Inside a robot's link arm, a braided cable bundle 13 mm thick loops round the elbow joint. As the elbow turns, the loop slides along the inside of a cast aluminium cover. This part keeps the braid off the casting.

- Land: flat, as cast, symmetrical about the cover's centreline. Distances run along it from the cover's hub end.
- Free half-width: 28 mm from 167 to 207 mm, widening to 50 mm at 222 mm, 50 mm up to 265 mm, then narrowing to 25 mm at 283 mm, where the land runs out.
- A screw post ends at 167 mm.
- Motion: 293° of elbow travel, all day. The braid is greased.
- It must stay put when the cover is taken off. One per robot, 600 a year.

The braid needs a smooth, hard-wearing skin, and there is no load to speak of. Polyester sheet of 0.5 mm does that, and it takes hardly any room from the loop. With an acrylic adhesive back, which withstands the braid's grease, it stays on the cover and needs no holes or screws for the braid to catch on.

The outline follows the free land. It starts at 180 mm, 13 mm past the screw post, with a neck 52 mm wide. From there it opens to 92 mm, where the loop swings sideways as the elbow turns, and it ends at 280 mm, just before the land runs out.

Every corner is rounded, from 4 to 14 mm, because a sharp corner is where a stuck sheet begins to lift. Sheet this thin is cut on a steel-rule die.

The part in CadQuery (millimetres):

```python
"""Glide pad."""

import cadquery as cq


def both_halves(half):
    """An outline from its upper half."""
    return [*half, *((p[0], -p[1], *p[2:]) for p in half[::-1] if p[1])]


GLIDE_T = 0.5
GLIDE_PAD = both_halves([(180, 26, 4), (213, 26, 6), (226, 46, 8), (268, 46, 14), (280, 22, 14)])

pad = cq.Workplane("XY").polyline([(x, y) for x, y, r in GLIDE_PAD]).close().extrude(GLIDE_T)
for x, y, r in GLIDE_PAD:
    pad = pad.edges(cq.selectors.NearestToPointSelector((x, y, GLIDE_T / 2))).fillet(r)

result = pad
```
